- Job: hold an obstacle scanner out ahead of a truck's boom, and cover its lead.
- Datum: the front face of a flange plate, at the middle of its lead hole.
- Flange: 140 wide, from 64 below the datum to 32 above; the part stands out from it. Bolt heads leave 99 mm between them.
- Scanner: hung between two side plates whose inner faces are 84 mm apart. Each is held by two M6 screws from outside, 367 and 397 mm ahead of the flange and 4 mm below the datum.
- The scanner's body begins 420 mm ahead of the flange.
- Load: scanner and side plates, about 1.5 kg, with jolts of 5 g.
- Its 7 mm lead must be reachable for repair.
- One per truck, 150 a year.

An upside-down channel suits this: it is stiff, hides the lead from above and stays open below, where a fitter can reach it. It is one laser-cut blank of 4 mm S235 with two bends.

The side plates set its outer width of 84 mm, so they lie flat against its flanks. That also passes between the flange's bolts. It is 412 mm long and ends 8 mm short of the scanner.

Jolts put 75 N on the scanner and its side plates, whose centre lies about 460 mm ahead of the flange, and 125 N on the channel's own 2.5 kg, about 190 mm ahead of it. Together that is about 58 N m at the flange. The channel is 80 mm deep there, so the stress stays under 5 MPa, and stiffness is what the depth buys. Toward the tip the moment fades, and the flanks taper to 44 mm.

Each flank has two 8.7 mm holes for pressed-in M6 nuts, so the side plates can be screwed on from outside without a spanner within. The bends have an outer radius of 8 mm, twice the sheet's thickness.

CAD program (build123d, mm):

```python
"""Boom arm. The origin is on the floor under the truck's load axle, x points ahead along the boom and z up; the brief's datum lies at (1088, 0, 2144)."""

import math
from build123d import *

UP = (0, 0, 1)
FAR = (0, 1, 0)
CLINCH_HOLE = 8.7
BOOM_FRONT = 1080
ARM_W, ARM_T, ARM_TIP, ARM_TOP, ARM_DEPTH = 84, 4, 1500, 2165, (80, 44)
ARM_FLANGE = (140, 96, 8)
ARM_SCREWS = [(1455, 2140), (1485, 2140)]


def at(point, out=UP, x_dir=None):
    """A place whose z axis points along out."""
    return Plane(Vector(*point), z_dir=out, x_dir=x_dir).location


def mirrored(half, axis=0):
    """The corners of a symmetric outline, from those of one half."""
    return half + [tuple(-v if k == axis else v for k, v in enumerate(p)) for p in reversed(half)]


def outline(corners, plane=Plane.XY):
    """A sketch through corners (u, v) or (u, v, radius)."""
    with BuildSketch(plane) as sketch:
        Polygon(*[p[:2] for p in corners], align=None)
        for p in corners:
            if len(p) > 2:
                fillet(sketch.vertices().sort_by_distance((p[0], p[1], 0))[0], p[2])
    return sketch.sketch


def strip(path, thickness, plane=Plane.XY):
    """The section of a bent sheet. Its thickness lies to the left of the path; a corner's radius is that of the path's side."""
    points = [Vector(*p[:2]) for p in path]
    ways = [(b - a).normalized() for a, b in zip(points, points[1:])]
    other = []
    for p, corner, a, b in zip(points, path, ways[:1] + ways, ways + ways[-1:]):
        q = p + Vector(-a.Y - b.Y, a.X + b.X) * (thickness / (1 + a.dot(b)))
        other.append((q.X, q.Y, corner[2] - math.copysign(thickness, a.cross(b).Z)) if len(corner) > 2 else (q.X, q.Y))
    return outline(list(path) + other[::-1], plane)


def holes(d, points, out=UP, depth=None):
    """Plain holes in the part being built, from a face that looks along out; right through if no depth is given."""
    with Locations(*[at(p, out) for p in points]):
        if depth is None:
            Hole(d / 2)
        else:
            Cylinder(d / 2, depth, align=(Align.CENTER, Align.CENTER, Align.MAX), mode=Mode.SUBTRACT)


root = BOOM_FRONT + ARM_FLANGE[2]
with BuildPart() as arm:
    extrude(strip(mirrored([(ARM_W / 2, ARM_TOP - ARM_DEPTH[0]), (ARM_W / 2, ARM_TOP, 2 * ARM_T)]), ARM_T, Plane.YZ.offset(root)), ARM_TIP - root)
    extrude(outline([(root, ARM_TOP - ARM_DEPTH[0]), (ARM_TIP, ARM_TOP - ARM_DEPTH[0]), (ARM_TIP, ARM_TOP - ARM_DEPTH[1])], Plane.XZ), ARM_W, both=True, mode=Mode.SUBTRACT)
    holes(CLINCH_HOLE, [(x, 0, z) for x, z in ARM_SCREWS], FAR)

result = arm.part
```
